In a high-voltage bushing, springs press a porcelain tail against the end of an aluminium sleeve. A rubber gasket seals between them. This part goes into the same joint: it must keep the metal off the ceramic and stop the gasket from being crushed.

- Datum: the common axis and the sleeve's end face.
- The sleeve's face is 164 mm outside. A spigot of 123.5 mm stands 10 mm out of it into the porcelain.
- The porcelain's ground end is 164 mm outside and 124 mm inside. The part is glued to it, rim to rim, before the joint is closed.
- The gasket is 138 mm outside, 121 mm inside and 4 mm thick before it is stretched over the spigot. It must end up 3 mm thick, with room to spread.
- Spring load: 49 kN, steady.
- Mineral oil on both sides, up to 100 °C.
- 120 a year.

Ceramic on bare metal cracks at the first high spot, so the load should pass through something that gives a little but doesn't creep away like rubber. Pressboard does that and is at home in hot transformer oil. A flat ring can be cut straight from the sheet.

Its thickness is the gasket's final height, 3 mm. Once the ring bears, the rubber is squeezed by a quarter and no further.

Outside it is 164 mm, flush with both neighbours. The inside is 148 mm, which leaves about 4 mm round the gasket, as the spigot stretches it to about 140 mm. The rubber's 13.8 cm³ then has 15.7 cm³ to fill, and the ring walls it in. The remaining band is 8 mm wide. With all the load on it, it bears 49,000 / (π/4 × (164² - 148²)) = 12.5 MPa.

The model, in build123d:

```python
"""Tail stop ring."""

from build123d import *

GAP = 3
NARROW_RECESS_W = 12
HV_BORE = 124
HV_NECK_D = 164


def pierce(holes):
    """Round holes (x, y, diameter) in the sketch at hand."""
    for diameter in {h[2] for h in holes}:
        with Locations(*[h[:2] for h in holes if h[2] == diameter]):
            Circle(diameter / 2, mode=Mode.SUBTRACT)


def ring(outside, inside, height, holes=()):
    """A disc, ring, rod or tube, from z = 0 up."""
    with BuildPart() as part:
        with BuildSketch():
            Circle(outside / 2)
            pierce([(0, 0, inside), *holes] if inside else holes)
        extrude(amount=height)
    return part.part


outside = HV_NECK_D
register = HV_BORE

result = ring(outside, register + 2 * NARROW_RECESS_W, GAP)
```
